On each side of a driverless truck's drive wheel, this part joins the drive deck to the chassis: it meets a bulkhead's flat face, a deck whose underside is 326 mm above the floor, a caster shelf on its outer side (underside at 152 mm, ending 222 mm from the bulkhead) and, 331 mm from the bulkhead, the inside of a front skirt. The wheel pushes the deck up with 5.5 kN, 160 mm from the bulkhead, shared by two of these parts, and a hood's lower edge passes the front end at 260 mm. One side also holds an M12 x 1 switch 160 mm from the bulkhead and 254 mm up, and passes leads through a 36 mm grommet hole 290 mm out and 205 mm up; 400 are needed a year, for indoor use.

The part is a bracket loaded in its own plane, so an upright plate does the job. I cut it by laser from 8 mm S235 and weld it to bulkhead, deck, shelf and skirt. At the bulkhead it is 184 mm deep and carries 2.75 kN x 160 mm, which is only about 10 MPa.

Its lower edge lies at 142 mm, 10 below the shelf, which leaves a land for the shelf's lower weld. The top edge follows the deck for 250 mm, then slopes down to 259.9 mm, so that the front end stays under the hood.

The switch screws straight into a tapped hole, where 8 mm gives eight threads. Both sides get the switch hole and the 36 mm lead hole, although only one side uses them. That way one blank serves left and right.

The part in CadQuery (millimetres):

```python
"""Deck web, drawn flat: the bulkhead's face is at x = -410 and the skirt lies toward -x, y is the height above the floor, and z is the plate's thickness."""

import math
import cadquery as cq

HALF_WIDTH, SIDE_T = 400, 6
SIDE_END = -636
SKIRT_LEAD, SKIRT_CORNER_R, SKIRT_CORNER_TURN, SKIRT_FLAT = 8, 80, 77, 14
BULK_X = -410
WEB_Y = 200
WEB_T = 8
SHELF_Z = 152
HOOD_LOW = 260
DRIVE_X = -570
GEAR_Z = 272
GEAR_T = 20
SLEW_Z = GEAR_Z + GEAR_T
SLEW_T = 32
SLEW_STEP = 4
DECK_Z = SLEW_Z + SLEW_STEP + SLEW_T
DECK_FRONT = -720
RING_SEAT = 2
DECK_LOW = DECK_Z - RING_SEAT
HOME_Z = 254
WEB_HOLE = 36
WEB_WAY = (-700, 205)


def bow(start, half, lead, r, turn, flat):
    """A U in plan, open toward +x: a straight, a corner, a flat and one wide arc. Gives the wide arc's centre and radius."""
    a = math.radians(turn)
    wide = (half - r * (1 - math.cos(a)) - flat * math.sin(a)) / math.cos(a)
    x = start - lead - r * math.tan(a / 2)
    tip = x - half / math.tan(a)
    return tip + wide / math.sin(a), wide


SKIRT_CENTRE, SKIRT_R = bow(SIDE_END, HALF_WIDTH, SKIRT_LEAD, SKIRT_CORNER_R, SKIRT_CORNER_TURN, SKIRT_FLAT)

nose = SKIRT_CENTRE - math.sqrt((SKIRT_R - SIDE_T) ** 2 - (WEB_Y + WEB_T) ** 2)
web = (
    cq.Workplane("XY")
    .polyline([
        (BULK_X, SHELF_Z - 10),
        (nose, SHELF_Z - 10),
        (nose, HOOD_LOW - 0.1),
        (DECK_FRONT + 10, HOOD_LOW - 0.1),
        (DECK_FRONT + 60, DECK_LOW),
        (BULK_X, DECK_LOW),
    ])
    .close()
    .moveTo(DRIVE_X, HOME_Z)
    .circle(12 / 2)
    .moveTo(*WEB_WAY)
    .circle(WEB_HOLE / 2)
    .extrude(WEB_T)
    .edges(cq.selectors.NearestToPointSelector((DECK_FRONT + 10, HOOD_LOW - 0.1, WEB_T / 2)))
    .fillet(4)
)

result = web
```
